- Carries the filament spool at the back of a 3D printer. The spool turns as filament is drawn off upward.
- Spool: 250 mm across, 100 mm wide, 52 mm bore, 3.4 kg full. It is changed by hand from the free end, without tools, and must not walk off by itself.
- Mounting: an upright steel plate, 4 mm thick, with one 9 mm hole, reachable from its other side. The plate's face is the datum.
- The filament leaves upward 63 mm from that face, so the spool's middle should run near there.
- Load: the spool, plus 200 N from someone leaning on the free end.
- Indoors, dusty; the spool slides directly on this part.
- Made 200 times a year.

A spool that is only lifted on and off wants a plain pin with a lip. I turn it from 6061 bar: 30 mm diameter, 140 mm long, with a 40 mm collar at the free end. The spool hangs with its bore on the pin, so the collar stands 5 mm above that contact and holds it. Lift it 5 mm and it slides off, as 40 mm passes the 52 mm bore.

Between plate and collar there are 134 mm for a 100 mm spool. Its middle can lie anywhere from 50 to 84 mm out, which takes in the filament's 63 mm.

The root is tapped M8, 20 mm deep, for one screw through the plate. Leaning with 200 N at 140 mm and the spool's 34 N at 63 mm give 30,000 N mm. The root's face bears 14.5 mm from the screw, so the screw pulls with about 2100 N, easy for M8 in 16 mm of aluminium thread. A thinner pin would shorten that lever. Anodising gives the spool a hard surface to slide on.

The part in build123d (millimetres):

```python
"""Spool axle."""

from build123d import *

PITCH = {3: 0.5, 4: 0.7, 5: 0.8, 6: 1, 8: 1.25, 12: 1.75}
AXLE_D = 30
AXLE_L = 140
X, Y, Z = Vector(1, 0, 0), Vector(0, 1, 0), Vector(0, 0, 1)
DOWN = (Align.CENTER, Align.CENTER, Align.MAX)
CUT = Mode.SUBTRACT


def at(origin, z=Z, x=None):
    """A place: its origin, its z axis and its x axis."""
    return Plane(origin, x_dir=x or (Y if abs(Vector(z).X) > 0.5 else X), z_dir=z).location


def holes(face, points, d, depth):
    with Locations(*[face * Pos(*p) for p in points]):
        Cylinder(d / 2, depth, align=DOWN, mode=CUT)


def blind(face, points, d, depth):
    """Holes that end in the drill's point."""
    holes(face, points, d, depth)
    with Locations(*[face * Pos(*p, -depth) for p in points]):
        Cone(0, d / 2, 0.3 * d, align=DOWN, mode=CUT)


def tapped(face, points, d, depth):
    """Blind threads, drilled three pitches deeper."""
    blind(face, points, d - PITCH[d], depth + 3 * PITCH[d])
    holes(face, points, d, depth)


def turned(points):
    """A half section, as (radius, z)."""
    with BuildSketch(Plane.XZ) as half:
        with BuildLine():
            Polyline(*points, close=True)
        make_face()
    return half.sketch


def spool_axle_points():
    r = AXLE_D / 2
    return [(r - 0.5, 0), (r, 0.5), (r, AXLE_L - 6), (r + 5, AXLE_L - 6), (r + 5, AXLE_L - 1), (r + 4, AXLE_L)]


with BuildPart() as p:
    revolve(turned([(0, 0), *spool_axle_points(), (0, AXLE_L)]), Axis.Z)
    tapped(at((0, 0, 0), -Z), [(0, 0)], 8, 20)

result = p.part
```
